This is the front shell of a drone's tilting camera; a rear shell meets it in the plane of the tilt axis, and the two must come apart for repair. Datum: tilt axis along x, y backward, z up; mm.
- Support cheeks stand at x = ±10.3. Keep within a radius of 9 about the axis.
- Tilt motor: a 10 mm bell from x = -8.2 to -4.6, with a flat facing forward at y = -4.7. It drives the shell with up to 4 mN·m. Its fixed foot, also 10 mm across, lies from x = -10.3 to -8.4, and the shell turns round it.
- Ball bearing: 7 outside, x = 8 to 10. Bearing and bell are bonded to the rear shell only.
- Camera module: body 7.4 square, lens 4.9 across on x = 3.1, tip at y = -6.1. A cover glass of 5.8 x 0.35 sits in front of it.
- A fixed toe, 5.9 behind the axis and 4.2 to 5.7 below it, must stop the shell just past 95° down.
- Light weight; outdoor use. 50,000 a year.

I mould it in PC-ABS with a 1.05 mm wall, for low weight. Because the shells part on the tilt axis, the motor and bearing seats are half-round troughs that draw straight out of the mould, with no slide.

The body is a barrel of 6.6 mm radius and 20 mm length, which leaves 0.3 mm to each cheek. Ribs behind the skin carry the two seats. The motor's seat has a flat to match the bell, so torque doesn't rest on adhesive alone.

Two screw bosses, 3.1 mm across, stand at x = -2.35, in the 4 mm between motor and camera module. The screws come from behind, and the face stays clean.

The face lies at y = -6.9, with a shallow window recess of 14.3 x 8.3 mm. A ring round the glass stands 0.4 mm ahead of it and takes the scratches. The window's rim reaches 4.9 mm above and below the axis, and its lower flank meets the toe.

The model, in CadQuery:

```python
"""Camera front."""

from math import radians, tan
import cadquery as cq

WALL = 1.05
PILOT_D = 1.15
CAMERA_R, CAMERA_X, CAMERA_FACE, LENS_X, WINDOW, GLASS_D = 6.6, 10, -6.9, 3.1, (14.3, 8.3), 5.8
LENS_RING, LENS_D = 7.6, 4.9
CAMERA_SCREW = (-2.35, 3.3)
TILT_D = 10
TILT_BEARING_D = (4, 7)  # MR74


def post(x, z, d, y0, y1, draft):
    """A round boss of diameter d at y0, widening toward the front at y1 by draft."""
    high = y0 - y1
    return cq.Workplane(
        obj=cq.Solid.makeCone(d / 2, d / 2 + high * tan(radians(draft)), high, cq.Vector(x, y0, z), cq.Vector(0, -1, 0))
    )


def along_x(d, x0, x1):
    return cq.Workplane("YZ", origin=(x0, 0, 0)).circle(d / 2).extrude(x1 - x0)


def barrel(wall=0):
    """The front half of the camera's outside, with the bezel round its window."""
    w, h = WINDOW
    back, front = [
        cq.Sketch()
        .rect(w + 2 * (grow - wall), h + 2 * (grow - wall))
        .vertices()
        .fillet(h / 2 + grow - 0.4 - wall)
        .moved(cq.Location(cq.Vector(0, 0, -y)))
        for y, grow in ((-2.2, 1.9), (CAMERA_FACE + 1.3 * wall, 0.75))
    ]
    bezel = cq.Workplane("XZ").placeSketch(back, front).loft(ruled=True)
    ends = CAMERA_X - wall
    room = (
        cq.Workplane("XY")
        .polyline([(-ends, 0), (-ends + 0.1, -9), (ends - 0.1, -9), (ends, 0)])
        .close()
        .extrude(9, both=True)
    )
    return along_x(2 * (CAMERA_R - wall), -CAMERA_X - 1, CAMERA_X + 1).union(bezel).intersect(room)


def camera_seats():
    """Room round the tilt motor's foot, the seat with a flat for its bell, and the bearing's seat."""
    flat = cq.Workplane("XY").box(40, 20, 18, centered=(True, False, True)).translate((0, 0.24 - TILT_D / 2, 0))
    bell = along_x(TILT_D + 0.12, -8.4, -4.54).intersect(flat)
    return [along_x(TILT_D + 0.5, -11, -8.5), bell, along_x(TILT_BEARING_D[1] + 0.12, 7.7, 11)]


sx, sz = CAMERA_SCREW
half = barrel().cut(barrel(WALL))

# ribs and screw posts
widen = 8 * tan(radians(0.5))
for x0, x1 in ((-7.6, -6.2), (8, 9.4)):
    rib = (
        cq.Workplane("XY")
        .polyline([(x0, 0), (x0 - widen, -8), (x1 + widen, -8), (x1, 0)])
        .close()
        .extrude(8, both=True)
    )
    half = half.union(rib.intersect(barrel(0.5)))
for s in (1, -1):
    half = half.union(post(sx, s * sz, 3.1, 0, -8, 0.5).intersect(barrel(0.5)))

for seat in camera_seats():
    half = half.cut(seat)

# window
half = half.cut(cq.Workplane("XZ", origin=(0, CAMERA_FACE, 0)).slot2D(*WINDOW).extrude(-0.3))
half = half.union(post(LENS_X, 0, LENS_RING, CAMERA_FACE + 0.4, CAMERA_FACE - 0.05, -20))  # ring round the glass

# glass, lens and screw pilots
front = cq.Workplane("XZ", origin=(LENS_X, -8, 0))
half = half.cut(front.circle((GLASS_D + 0.2) / 2).extrude(-(CAMERA_FACE + 0.7 + 8)))
half = half.cut(cq.Workplane("XZ", origin=(LENS_X, -8, 0)).circle((LENS_D + 0.1) / 2).extrude(-4))
half = half.cut(
    cq.Workplane("XZ", origin=(0, 1, 0)).pushPoints([(sx, sz), (sx, -sz)]).circle(PILOT_D / 2).extrude(5.2)
)

result = half
```
